A vacuum booster pump, estimated at 400 kg, stands on a four-legged frame, and this part is the frame's top, needed 12 times a year. With one outer corner of the legs as origin, the legs are 76 mm square and fill the corners of a 466 × 536 rectangle, two struts of 50 × 76 support the top at (38, 268) and (428, 268), and the booster's feet, each pair 224 × 60 and 15 thick, take M12 screws at x = 198 and 382, y = 110.8 and 595.2. Two belt-guard posts with M10 studs 18 long point along y from a face at y = 653, at x = 255 and 315 and 10 below the top surface; the pump runs at 2380 rpm, indoors.

The booster is longer than the frame under it: its second pair of feet is centred 59 mm beyond the legs. I make the top one flat plate of S235, 466 × 536, with a tongue 306 wide that runs on another 117. The tongue carries those feet, and its end face is where the guard posts screw in.

The plate is 20 thick. Half the booster's weight, 2 kN, makes 6 MPa at the tongue's root (lever 59), and 24 MPa in a strip 100 wide between two legs (2 kN × 314/4), so strength doesn't decide. The threads do. The M10 holes enter the edge at mid-thickness, with 5 mm of steel left above and below, and the M12 holes give a 30 mm screw 15 mm of thread under a 15 mm foot.

A flame-cut profile needs no tooling at 12 a year. Drilling and tapping follow, then the plate is welded to legs and struts.

CAD program (build123d, mm):

```python
"""Frame top."""

from build123d import *

LINE_Y = -1515  # the booster's middle
BOOSTER_X = 2730
ROTOR_L = 380
SKID_X0 = 2440
SKID_Y0 = -1868
SKID_Y1 = -1332
FRAME_X1 = 2906
FRAME_Z = 1025
PISTON_X = 3630
BELT_Y = -1150
X, Y, Z = Vector(1, 0, 0), Vector(0, 1, 0), Vector(0, 0, 1)
ADD = Mode.ADD
CUT = Mode.SUBTRACT


def at(x, y, z, way=Z, across=None):
    """A place whose z points along way."""
    return Location(Plane((x, y, z), x_dir=across or (Y if abs(way.X) > 1e-6 else X), z_dir=way))


def grid_of(us, vs, on=Pos()):
    return [on * Pos(u, v, 0) for u in us for v in vs]


def within(frame, places):
    return [frame * place for place in places]


def outline(points):
    """A sketch through (u, v) or (u, v, corner radius)."""
    with BuildSketch() as sketch:
        Polygon(*[p[:2] for p in points], align=None)
        for u, v, radius in (p for p in points if len(p) == 3 and p[2]):
            fillet(sketch.vertices().sort_by_distance((u, v, 0))[0], radius)
    return sketch.sketch


def plate(shape, w0, w1, on=Plane.XY, mode=ADD):
    """Extrudes an outline or a sketch from w0 to w1 along the plane's normal."""
    plane = (Plane(on) if isinstance(on, Location) else on).offset(w0)
    extrude(plane * (outline(shape) if isinstance(shape, list) else shape), w1 - w0, dir=plane.z_dir, mode=mode)


def rod(d, z0, z1, places=Pos(), mode=ADD):
    with Locations(*[place * Pos(0, 0, (z0 + z1) / 2) for place in (places if isinstance(places, list) else [places])]):
        Cylinder(d / 2, abs(z1 - z0), mode=mode)


def drill(d, z0, z1, places=Pos()):
    rod(d, z0, z1, places, CUT)


CASE_HALF = ROTOR_L / 2 + 0.2
BOOSTER_FEET = grid_of((-92, 92), (-CASE_HALF - 52, CASE_HALF + 52), Pos(BOOSTER_X, LINE_Y, 0))
SPACER_Y = BELT_Y - 65
GUARD_POSTS = [at(x, SPACER_Y, FRAME_Z - 10, Y) for x in (2695, 2755)] + [at(PISTON_X, SPACER_Y, z, Y) for z in (760, 960)]
SKID = Pos(SKID_X0, SKID_Y0, 0)
ON_SKID = SKID.inverse()  # from the machine's coordinates to those from the legs' outer corner

with BuildPart() as piece:
    plate([(SKID_X0, SKID_Y0), (FRAME_X1, SKID_Y0), (FRAME_X1, SPACER_Y), (2600, SPACER_Y), (2600, SKID_Y1), (SKID_X0, SKID_Y1)], -20, 0, ON_SKID)
    drill(12, -20, 0, within(ON_SKID, BOOSTER_FEET))
    drill(10, -22, 0, within(ON_SKID * Pos(0, 0, -FRAME_Z), GUARD_POSTS[:2]))

result = piece.part
```
